Design the fixed foot on which a welding robot arm turns; 300 a year. Heights are from its underside, x and y from the turning axis.

- Below: a plate with four M20 threads on a 492 circle (0°, 90°, 180°, 270°) and two 12 mm pins on it (120°, 300°).
- Above, at 280: a reducer carrier, 176 across, with nine M12 threads on a 130 circle, fastened from below. It drains grease at radius 65, 60°.
- On the axis, at 268: a cable tube with a 90 mm flange and 52 bore, held by three M5 screws on a 76 circle (30°, 150°, 270°).
- Rear: a connector housing on the plane x = −192, 156 wide, from 120 to 330, with cables to the axis. Six M5 screws hold it, at y = ±71 (heights 135, 225 and 315); inside it, an M6 screw at y = −40, height 296, takes the earth wire.
- At x = 188, height 328: a stop block, 46 × 40, with a 10 mm tongue along x and four M8 screws, 15 apart in x and 25 in y.
- From above, at x = −178, y = −66: an 8 mm gauge pin, which sets the arm's zero.
- Around: a drum of 218 radius, on M6 posts at y = ±183 (height 106) and ±178 (285).

Loads: 4 kN m tilting, 1.8 kN m twisting, 36 kN on the stop. Dusty hall.

One piece has to join a bolt circle, a reducer seat, a cable way and a stop, so I cast it. At 300 a year that means a sand mould, and ductile iron takes the blow on the stop.

The flange is 540 across and 20 thick. At 4 kN m, one M20 bolt carries about 4,000 / 0.492 = 8.1 kN. A tapered column with walls just under 15 mm rises to the carrier. It is open below, so the nine M12 screws go in from inside, through a floor that is 20 thick under their heads.

A closed duct leads from the rear face to the column and keeps the cables out of the dust. A broad rib carries the stop block, with a milled groove for its tongue, so the screws don't take the blow in shear. Two thin ribs hold the drum's posts.

The ribs and the duct's end wall are faced level at 340, so the casting can stand on them while its underside is cut. Grease leaves by a drilled way to the column's side, at 270.

The part in build123d (millimetres):

```python
"""Base."""

import math
from collections import namedtuple
from functools import cache
from build123d import *

ORIGIN = Vector(0, 0, 0)
X, Y, Z = Vector(1, 0, 0), Vector(0, 1, 0), Vector(0, 0, 1)
CUT = Mode.SUBTRACT
PITCH = {3: 0.5, 4: 0.7, 5: 0.8, 6: 1, 8: 1.25, 10: 1.5, 12: 1.75, 20: 2.5, 36: 1.5}
CLEAR = {3: 3.4, 4: 4.5, 5: 5.5, 6: 6.6, 8: 9, 10: 11, 12: 13.5, 20: 22}
STOCK = 3  # machining stock on the castings
DRAFT = math.tan(math.radians(1.2))
LEAD = 0.5  # lead-in chamfer of seats, spigots and shafts
GLAND_WIDE = 2.6
GLAND_DEEP = 1.6
Holes = namedtuple("Holes", "kind at up d depth lead", defaults=[0])
Slot = namedtuple("Slot", "start end up wide deep")


def polar(radius, degrees):
    return radius * math.cos(math.radians(degrees)), radius * math.sin(math.radians(degrees))


def circle_of(count, pcd, centre, axis, start=0):
    """Evenly spaced points round an axis; angles count from x (from y round the x axis)."""
    u, v = (Y, Z) if axis.X else (X, Z) if axis.Y else (X, Y)
    return [Vector(centre) + u * a + v * b for a, b in (polar(pcd / 2, start + 360 * k / count) for k in range(count))]


def moved(holes, by):
    return [Vector(p) + holes.up * by for p in holes.at]


def o_ring_step(at, up, d):
    return Holes("sunk", [at], up, d + 2 * GLAND_WIDE, GLAND_DEEP)


Cyclo = namedtuple("Cyclo", "pilot flange pcd count screw rear thick front out out_high out_pcd out_count out_screw ratio")
J1_GEAR = Cyclo(199, 250, 226, 8, 12, 15, 22, 42, 176, 50, 130, 9, 12, 36.75)
Anvil = namedtuple("Anvil", "long wide high shoulder neck web cheek grip tongue tongue_deep")  # the stop block's sizes; neck: its width above the shoulders
J1_STOP = Anvil(46, 40, 45, 18, 28, 11, 8, 10, 10, 6)
J1_STOP_PITCH = (15, 25)
STOP_SUNK = 12
BASE_D, BASE_THICK, BASE_PCD = 540, 20, 492
COLUMN_R, COLUMN_WALL, BASE_TOP, BASE_SEAT, BASE_CEILING = (106, 98), 14, 285, 280, 258
SHROUD_R = 218
SHROUD_SCREW_Z = (106, 285)
RIB_TOP = 340  # the three ribs and the duct's end wall are faced level, and carry the base while its underside is cut
POST_LONG = (35, 40)  # lower and upper posts, which make up for the draft of the ribs
STOP_R = 188
STOP_SEAT = Vector(STOP_R, 0, RIB_TOP - STOP_SUNK)  # of the J1 stop block; the inner end of the rib keeps its height
STOP_SEAT_FROM = STOP_R - J1_STOP.long / 2 - LEAD
STOP_GROOVE = Slot(*(STOP_SEAT + Vector(s * 36, 0, -J1_STOP.tongue_deep - LEAD) for s in (-1, 1)), Z, J1_STOP.tongue, STOP_SUNK + J1_STOP.tongue_deep + LEAD)
J1_STOP_HOLES = Holes("drilled", [(sx * J1_STOP_PITCH[0] / 2, sy * J1_STOP_PITCH[1] / 2, J1_STOP.grip) for sx in (-1, 1) for sy in (-1, 1)], Z, CLEAR[8], J1_STOP.grip)
DUCT_X, DUCT_HALF, DUCT_WALL, DUCT_ROOF, DUCT_END_WALL = -192, 80, 16, 280, 28  # a closed way for the harness, from the connector box to the column
WINDOW_WIDE, WINDOW_Z = 100, (140, 254)
BOX_WIDE = 156
BOX_Z = (120, 330)
BOX_RIM = 14
DUCT_FACE_Z = BOX_Z[0] - 6
GUIDE_BORE = 52
GUIDE_FLANGE = 90
GUIDE_Z = (268, 274, 404)
BASE_BOLTS = circle_of(4, BASE_PCD, (0, 0, BASE_THICK), Z)
BASE_DOWELS = circle_of(2, BASE_PCD, ORIGIN, Z, 120)
ZERO_HOLE_AT = Vector(-178, -66, RIB_TOP)
DRAIN_WAY, DRAIN_Z, DRAIN_D, DRAIN_RING = Vector(polar(1, 60)), 270, 8, 10  # it lies between two of the carrier's screws
DRAIN_AT, DRAIN_MOUTH = DRAIN_WAY * J1_GEAR.out_pcd / 2 + Z * BASE_SEAT, DRAIN_WAY * (COLUMN_R[1] + 1) + Z * DRAIN_Z
BASE_HOLES = {
    "dowels": Holes("reamed", BASE_DOWELS, -Z, 12, BASE_THICK),
    "bolt seats": Holes("sunk", BASE_BOLTS, Z, 33, 2),
    "bolts": Holes("drilled", BASE_BOLTS, Z, CLEAR[20], BASE_THICK),
    "carrier pilot": Holes("bored", [(0, 0, BASE_TOP)], Z, J1_GEAR.out, BASE_TOP - BASE_SEAT, LEAD),
    "guide seat": Holes("bored", [(0, 0, BASE_SEAT)], Z, GUIDE_FLANGE, BASE_SEAT - GUIDE_Z[0], LEAD),
    "harness way": Holes("sunk", [(0, 0, GUIDE_Z[0])], Z, GUIDE_BORE, GUIDE_Z[0] - BASE_CEILING + 1),
    "carrier screws": Holes("drilled", circle_of(J1_GEAR.out_count, J1_GEAR.out_pcd, (0, 0, BASE_SEAT), Z), Z, CLEAR[J1_GEAR.out_screw], BASE_SEAT - BASE_CEILING),
    "carrier screw seats": Holes("sunk", circle_of(J1_GEAR.out_count, J1_GEAR.out_pcd, (0, 0, BASE_CEILING), Z), -Z, 20, 2),
    "guide screws": Holes("tapped through", circle_of(3, 76, (0, 0, GUIDE_Z[0]), Z, 30), Z, 5, GUIDE_Z[0] - BASE_CEILING),
    "stop screws": Holes("tapped", [STOP_SEAT + p for p in moved(J1_STOP_HOLES, -J1_STOP.grip)], Z, 8, 18),
    "zero hole": Holes("reamed blind", [ZERO_HOLE_AT], Z, 8, 12),
    "drain O-ring": o_ring_step(DRAIN_AT, Z, DRAIN_RING),
    "drain well": Holes("sunk", [DRAIN_AT], Z, DRAIN_D, BASE_SEAT - DRAIN_Z + 5),
    "drain way": Holes("drilled", [DRAIN_MOUTH], DRAIN_WAY, 6.8, (DRAIN_MOUTH - DRAIN_AT).dot(DRAIN_WAY) - DRAIN_D / 4),
    "drain": Holes("tapped through", [DRAIN_MOUTH], DRAIN_WAY, 8, 12),
    "box screws": Holes("tapped", [(DUCT_X, s * (BOX_WIDE - BOX_RIM) / 2, sum(BOX_Z) / 2 + dz) for s in (-1, 1) for dz in (-90, 0, 90)], -X, 5, 12),
    "earth": Holes("tapped", [(DUCT_X, -40, 296)], -X, 6, 12),
}
BASE_POSTS = [Holes("tapped", [(0, s * (SHROUD_R - long), z) for long, z in zip(POST_LONG, SHROUD_SCREW_Z)], Y * s, 6, 12) for s in (-1, 1)]  # for the drum's posts, at -y and at +y: lower, upper


def outline(points, plane=Plane.XY):
    """A polygon; a third number rounds that corner."""
    with BuildSketch(plane) as sketch:
        Polygon(*[p[:2] for p in points], align=None)
        for x, y, radius in (p for p in points if len(p) > 2):
            fillet(sketch.vertices().sort_by_distance((x, y, 0))[0], radius)
    return sketch.sketch


def panel(x0, x1, y0, y1, radius=0, plane=Plane.XY):
    with BuildSketch(plane) as sketch:
        with Locations(((x0 + x1) / 2, (y0 + y1) / 2)):
            RectangleRounded(abs(x1 - x0), abs(y1 - y0), radius) if radius else Rectangle(abs(x1 - x0), abs(y1 - y0))
    return sketch.sketch


def oval(x0, r0, x1, r1, plane=Plane.XY):
    """Two circles on the x axis and the tangents between them."""
    sine = (r0 - r1) / (x1 - x0)
    cosine = math.sqrt(1 - sine**2)
    with BuildSketch(plane) as sketch:
        with BuildLine():
            left = ThreePointArc((x0 + r0 * sine, r0 * cosine), (x0 - r0, 0), (x0 + r0 * sine, -r0 * cosine))
            right = ThreePointArc((x1 + r1 * sine, -r1 * cosine), (x1 + r1, 0), (x1 + r1 * sine, r1 * cosine))
            Line(left @ 1, right @ 0)
            Line(right @ 1, left @ 0)
        make_face()
    return sketch.sketch


def side_plane(y):
    """Sketches on it are drawn in x and z, and extrude toward -y."""
    return Plane.XZ.offset(-y)


def spin(points, at=ORIGIN, up=Z, mode=Mode.ADD):
    """Revolves an outline of (radius, height along up) about the axis through at."""
    plane = Plane(Vector(at), z_dir=up)
    revolve(outline(points, Plane(plane.origin, plane.x_dir, -plane.y_dir)), Axis(plane.origin, up), mode=mode)


def rod(d, start, end, at=ORIGIN, up=Z, mode=Mode.ADD):
    with Locations(Plane(Vector(at) + up * (start + end) / 2, z_dir=up)):
        Cylinder(d / 2, abs(end - start), mode=mode)


def block(x0, x1, y0, y1, z0, z1, mode=Mode.ADD):
    with Locations(((x0 + x1) / 2, (y0 + y1) / 2, (z0 + z1) / 2)):
        Box(abs(x1 - x0), abs(y1 - y0), abs(z1 - z0), mode=mode)


def drill_depth(holes):
    """How deep the drill's full diameter goes under a blind thread or reamed hole."""
    return holes.depth + (3 * PITCH[holes.d] if holes.kind == "tapped" else 2)


def core_size(holes):
    return round(holes.d - PITCH[holes.d] + 0.01, 1) if holes.kind.startswith("tapped") else holes.d - 0.2


def drill(*patterns):
    tools = []
    for holes in patterns:
        r = holes.d / 2
        profile = [(0, 0), *([(r + holes.lead, 0), (r, -holes.lead)] if holes.lead else [(r, 0)]), (r, -holes.depth)]
        if holes.kind in ("tapped", "reamed blind"):
            core, deep = core_size(holes) / 2, drill_depth(holes)
            profile += [(core, -holes.depth), (core, -deep), (0, -deep - core * math.tan(math.radians(20)))]
        else:
            profile += [(0, -holes.depth)]
        with BuildPart(mode=Mode.PRIVATE) as tool:
            spin(profile)
        tools += [Plane(Vector(p), z_dir=holes.up) * tool.part.solid() for p in holes.at]
    if tools:
        add(tools, mode=CUT)


def slot_floor(slot):
    run = slot.end - slot.start
    return oval(0, slot.wide / 2, run.length, slot.wide / 2, Plane(slot.start, x_dir=run.normalized(), z_dir=slot.up))


def mill_slots(*slots):
    for slot in slots:
        extrude(slot_floor(slot), slot.deep, dir=slot.up, mode=CUT)


def rib(out, faces, root, crown):
    """A cast rib toward out. faces: (distance out, height) of two places on its outer face. root, crown: its inner end and half thickness, in the flange and at its top."""
    (r0, z0), (r1, z1) = faces
    sections = []
    for z, (inner, half) in ((BASE_THICK - 5, root), (RIB_TOP + STOCK, crown)):
        outer = r0 + (r1 - r0) * (z - z0) / (z1 - z0)
        sections.append(panel(inner, outer, -half, half, 2, Plane(Z * z, x_dir=out, z_dir=Z)))
    loft(sections, ruled=True)


def duct_plan(z, rear, front, half, radius):
    """The duct's outline at a height: it widens downward, for draft."""
    grow = DRAFT * (RIB_TOP + STOCK - z)
    return panel(rear - grow, front, -half - grow, half + grow, radius, Plane.XY.offset(z))


@cache
def base_skin():
    """The base as the pattern shapes it; it parts on the underside of the flange."""
    with BuildPart() as duct:
        loft([duct_plan(z, DUCT_X - STOCK, -30, DUCT_HALF, 8) for z in (BASE_THICK - 5, RIB_TOP + STOCK)], ruled=True)
        wall = DUCT_X + DUCT_END_WALL
        extrude(outline([(wall, RIB_TOP + 10), (wall + 2, DUCT_ROOF, 8), (0, DUCT_ROOF), (0, RIB_TOP + 10)], side_plane(100)), 200, dir=-Y, mode=CUT)
    with BuildPart() as skin:
        spin([(0, -STOCK), (BASE_D / 2 + 0.5, -STOCK), (BASE_D / 2 - 0.1, BASE_THICK, 4), (COLUMN_R[0], BASE_THICK, 12), (COLUMN_R[1], BASE_TOP + STOCK, 2), (0, BASE_TOP + STOCK)])
        add(duct.part)
        rib(X, ((STOP_R + 26, 0), (STOP_R + 19, RIB_TOP)), (88, 27), (STOP_R - 26, 20))
        for holes in BASE_POSTS:
            rib(holes.up, [(Vector(p).dot(holes.up) - 0.2, p[2]) for p in holes.at], (80, 13), (162, 7.5))
    return skin.part


@cache
def base_room():
    with BuildPart() as room:
        low, high = (r - COLUMN_WALL for r in COLUMN_R)
        spin([(0, -STOCK), (low, -STOCK), (high, BASE_CEILING, 8), (0, BASE_CEILING)])
        loft([duct_plan(z, DUCT_X + DUCT_WALL + 2, 0, DUCT_HALF - DUCT_WALL, 10) for z in (BASE_THICK, BASE_CEILING)], ruled=True)
    return room.part


def duct_window():
    return panel(-WINDOW_WIDE / 2, WINDOW_WIDE / 2, *WINDOW_Z, 12, Plane.YZ.offset(DUCT_X + DUCT_WALL + 3))


with BuildPart() as base:
    add(base_skin())
    add(base_room(), mode=CUT)
    rod(BASE_D + 10, -10, 0, mode=CUT)
    rod(2 * COLUMN_R[0], BASE_TOP, BASE_TOP + 10, mode=CUT)
    rod(BASE_D, RIB_TOP, RIB_TOP + 10, mode=CUT)
    block(-BASE_D / 2, DUCT_X, -100, 100, DUCT_FACE_Z, RIB_TOP, CUT)
    extrude(duct_window(), -30, mode=CUT)
    block(STOP_SEAT_FROM, BASE_D / 2, -J1_STOP.wide, J1_STOP.wide, STOP_SEAT.Z, RIB_TOP, CUT)
    mill_slots(STOP_GROOVE)
    drill(*BASE_HOLES.values(), *BASE_POSTS)

result = base.part
```
